Design the short axle that joins a gearhead to the drive wheel of a robot that weighs 57 kg with a full tray. The gearhead must feel torque only, 3.6 N m at peak. Two per robot, 200 a year.

Distances run outward from the gearhead's face:
- Gearhead boss: to 3 mm.
- Gearhead shaft: 10 mm diameter, to 32 mm, with a 4 mm key from 12 to 30 mm that stands 1.5 mm proud.
- Two 6001 bearings, 12 mm bore: at 43 to 51 and 67 to 75 mm, with a loose spacer between them and a 4 mm one outside.
- Wheel hub: 12 mm bore from 79 to 95 mm, with a 4 mm keyway. It must come off from outside.

Up to the first bearing there is a bore of at least 24 mm to turn in. On a bad bump the tyre takes 590 N in a plane 59 mm from the face.

The gearhead's shaft must drive this axle without being bent by it, so the inner end is a loose socket: 17 mm outside, bored 10.03 mm. A 4 mm slot through one side takes the shaft's key. The bore leaves 4 mm beyond the shaft's end, so nothing pushes on the gearhead.

The socket's end forms the shoulder for the first bearing. The journal is 12.01 mm under both bearings, for a light press, and 11.98 mm beyond, so the hub slides on. A keyway for a 4 x 4 x 12 mm key drives it. An M5 thread in the end clamps hub, spacers and bearings against the shoulder. The axle stops 0.5 mm inside the hub, so the screw's washer bears on the hub.

The weakest section is at the keyway: 590 N x 22 mm over about 125 mm³ gives 104 MPa. C45 steel takes that easily. The part is turned from bright bar, and keyway and slot are then milled.

CAD program (CadQuery, mm):

```python
"""Stub axle. The slotted socket takes the gearhead's keyed shaft; the far end takes the wheel.

z runs outward from the socket's open end, which stands 9 mm from the gearhead's face.
"""

import math
import cadquery as cq

GEAR_SHAFT = 10
BEARING_BORE = 12
BEARING_W = 8
BEARING_SPACER = 16
BEARING_STACK = 2 * BEARING_W + BEARING_SPACER
SEAT_GRIP = 0.01
AXLE_SOCKET_D = 17
AXLE_SOCKET = 34
AXLE_BORE_DEPTH = 27
AXLE_L = 85.5
AXLE_TIP_D = 11.98
AXLE_THREAD = 13
AXLE_BORE = GEAR_SHAFT + 0.03  # floats on the gearhead's shaft, which passes on only the torque
KEY, KEY_L, KEY_Z, KEY_SINK, KEY_SLOT_L = 4, 12, 78, 2.5, 25  # DIN 6885 A
LEAD_IN = 0.5
PITCH = {3: 0.5, 4: 0.7, 5: 0.8, 6: 1}


def turned(*outline):
    """A solid of revolution about z; the outline is (diameter, z)."""
    return (
        cq.Workplane("XZ")
        .polyline([(d / 2, z) for d, z in outline])
        .close()
        .revolve(360, (0, 0), (0, 1))
    )


def drill_point(d):
    return d / 2 / math.tan(math.radians(70))


def tapped_hole(thread, depth):
    """A blind tapped hole that opens at z = 0 and runs down."""
    core, drilled = thread - PITCH[thread], depth + 4 * PITCH[thread]
    return turned((0, 0), (thread, 0), (thread, -depth), (core, -depth), (core, -drilled), (0, -drilled - drill_point(core)))


JOURNAL_D, JOURNAL_END = BEARING_BORE + SEAT_GRIP, AXLE_SOCKET + BEARING_STACK
AXLE_LINE = [(AXLE_TIP_D - 2 * LEAD_IN, AXLE_L), (AXLE_TIP_D, AXLE_L - LEAD_IN), (AXLE_TIP_D, JOURNAL_END + 1), (JOURNAL_D, JOURNAL_END),
             (JOURNAL_D, AXLE_SOCKET), (AXLE_SOCKET_D, AXLE_SOCKET)]

axle = turned((0, AXLE_L), *AXLE_LINE, (AXLE_SOCKET_D, 0), (AXLE_BORE + 2 * LEAD_IN, 0), (AXLE_BORE, LEAD_IN), (AXLE_BORE, AXLE_BORE_DEPTH), (0, AXLE_BORE_DEPTH + drill_point(AXLE_BORE)))
axle = axle.cut(tapped_hole(5, AXLE_THREAD).translate((0, 0, AXLE_L)))

key_slots = (
    cq.Workplane("YZ")
    .workplane(offset=BEARING_BORE / 2 - KEY_SINK)
    .slot2D(2 * KEY_SLOT_L, KEY, 90)
    .pushPoints([(0, KEY_Z)])
    .slot2D(KEY_L, KEY, 90)
    .extrude(AXLE_SOCKET_D)
)

result = axle.cut(key_slots)
```
